A robot joint's output turns on 36 crossed rollers, 4.5 mm in diameter and 4.4 long with 0.45 mm bevels, on a 52.5 mm circle; this is the fixed ring round them, and it also carries the whole joint on the arm. Taking its front face as zero, the rollers' plane lies at 8 mm, a 59 mm lip seal 3 mm wide sits in the front, and at 12 mm follows a gear brim with a 56 mm bore, 1 mm deep, that must be centred within hundredths. The arm's link registers on 70 mm and sends sixteen M3 screws through on a 64 mm circle; midway between these, sixteen M2 screws run to the parts behind, and over four of their heads, 90 degrees apart, the link has reliefs 1 mm deep. The rollers carry 8.4 kN radially or 19.1 kN axially, and there must be a way to fill them in.

With the raceway cut straight into this ring, its vee comes within 0.9 mm of the M3 holes, and a separate bearing ring would have no place. The ring is therefore bearing steel throughout: 100Cr6, turned, pocketed and drilled soft, then hardened through. Raceway, rear face and the 55.995 mm gear pilot are ground in one chucking, so the gear sits true to the rollers.

The rollers enter through one radial hole of 6.2 mm; a roller is 5.7 mm over its bevelled corners. A plug closes the hole, and a 3 mm bore round one M2 screw's place takes the pin that locks it. A split ring would have put a seam through the raceway.

Twelve screw heads sink in pockets 2 mm deep, flush with the face. The other four lie in slots 1.2 mm deep and stand 0.8 mm proud, so the link's reliefs clock it. The seal sits 1.2 mm under the face.

The part in CadQuery (millimetres):

```python
"""Outer ring. z runs rearward along the joint's axis; the ring's front face, zero in the brief, lies at z = 13.5 here."""

import math
import cadquery as cq


def polar(radius, angle):
    return radius * math.cos(math.radians(angle)), radius * math.sin(math.radians(angle))


def circle_of(pcd, count, start=0.0):
    return [polar(pcd / 2, start + 360 * k / count) for k in range(count)]


body_d = 70
ring_front = 13.5
ring_rear = 25.5
lead_in = 0.3
seam = 0.2
edge_break = 0.15
gear_fit = 0.005
clear_of = {2: 2.2, 2.5: 2.7}
brim_bore = 56
ring_pilot_end = 26.3
seal_d = 59
seal_w = 3
seal_sunk = 1.2
fixed_pcd, fixed_hole_d, fixed_step = 64, 3.4, 22.5  # the carrying link's face: 16 x M3, ISO 273 medium
sunk_w, sunk_depth, sunk_blend, slot_w, slot_depth = 4.6, 2, 0.6, 5, 1.2
bright_angles = [fixed_step + 90 * k for k in range(4)]
black_angles = [fixed_step * k for k in range(16) if k % 4 != 1]
bright_screws = [polar(fixed_pcd / 2, a) for a in bright_angles]
black_screws = [polar(fixed_pcd / 2, a) for a in black_angles]
fixed_holes = circle_of(fixed_pcd, 16, fixed_step / 2)
race_pcd = 52.5
race_z = 21.5
land_gap = 0.5
roller_d = 4.5
preload = 0.004  # the raceways are gauged, and the rollers taken from the 2 um grade that gives it
plug_d = 6.2
plug_angle = 270
plug_sink_d = 6.8
plug_pin_d = 3
plug_screw = polar(fixed_pcd / 2, plug_angle)
vee = (roller_d - preload) / math.sqrt(2)  # from the rollers' centre to the root of a raceway
vee_half = vee - land_gap / 2
seal_front = ring_front + seal_sunk
seal_rear = seal_front + seal_w
outer_land = race_pcd + land_gap
ring_pilot_d = brim_bore - gear_fit
outer_race = [(outer_land, race_z + vee_half), (race_pcd + 2 * vee, race_z), (outer_land, race_z - vee_half)]
outer_ring_section = [
    (body_d, ring_front, 0.4), (body_d, ring_rear, lead_in), (ring_pilot_d, ring_rear),
    (ring_pilot_d, ring_pilot_end, edge_break), (outer_land, ring_pilot_end, seam), *outer_race,
    (outer_land, seal_rear, seam), (seal_d, seal_rear, seam), (seal_d, ring_front, lead_in)]


def corners(rows):
    """The (radius, z) points of a turned section, with its chamfers cut."""
    plain, points = [cq.Vector(row[0] / 2, row[1]) for row in rows], []
    for k, row in enumerate(rows):
        if len(row) == 2:
            points.append(plain[k])
        else:
            points += [plain[k] + (other - plain[k]).normalized() * row[2] for other in (plain[k - 1], plain[(k + 1) % len(rows)])]
    return [(p.x, p.y) for p in points]


def turned(rows):
    return cq.Workplane("XZ").polyline(corners(rows)).close().revolve(360, (0, 0, 0), (0, 1, 0))


def spots(points, d, z):
    return cq.Workplane("XY", origin=(0, 0, z)).pushPoints(points).circle(d / 2)


def drill(points, d, start, end):
    return spots(points, d, start).extrude(end - start)


def countersink(points, d, z):
    """Breaks the edges of holes of that diameter, whose mouths lie at z."""
    return spots(points, d + 2 * edge_break, z).extrude(edge_break, taper=45)


def black_pockets():
    """The black screws' pockets, which are open to the seal."""
    front = cq.Workplane("XY", origin=(0, 0, ring_front))
    pockets = front.circle(seal_d / 2).extrude(sunk_depth)
    slot = front.center(fixed_pcd / 2 - sunk_w / 2, 0).slot2D(2 * sunk_w, sunk_w).extrude(sunk_depth)
    for a in black_angles:
        pockets = pockets.union(slot.rotate((0, 0, 0), (0, 0, 1), a))
    return (
        pockets.edges("|Z")
        .filter(lambda e: abs(math.hypot(e.Center().x, e.Center().y) - seal_d / 2) < 0.001)
        .fillet(sunk_blend)
    )


# slots for the bright screws
bright_slots = (
    cq.Workplane("XY", origin=(0, 0, ring_front))
    .polarArray(fixed_pcd / 2, bright_angles[0], 360, len(bright_angles))
    .rect(2 * slot_w, slot_w)
    .extrude(slot_depth)
)

part = (
    turned(outer_ring_section)
    .cut(black_pockets())
    .cut(bright_slots)
    .cut(drill(fixed_holes, fixed_hole_d, ring_front, ring_rear))
    .cut(countersink(fixed_holes, fixed_hole_d, ring_front))
    .cut(drill(black_screws + bright_screws, clear_of[2], ring_front, ring_rear))
    .cut(drill([plug_screw], plug_pin_d, ring_front, ring_rear))
    .copyWorkplane(cq.Workplane("XZ", origin=(0, -body_d / 2, race_z)))
    .cskHole(plug_d, plug_sink_d, 90, depth=body_d / 2)
)

result = part
```
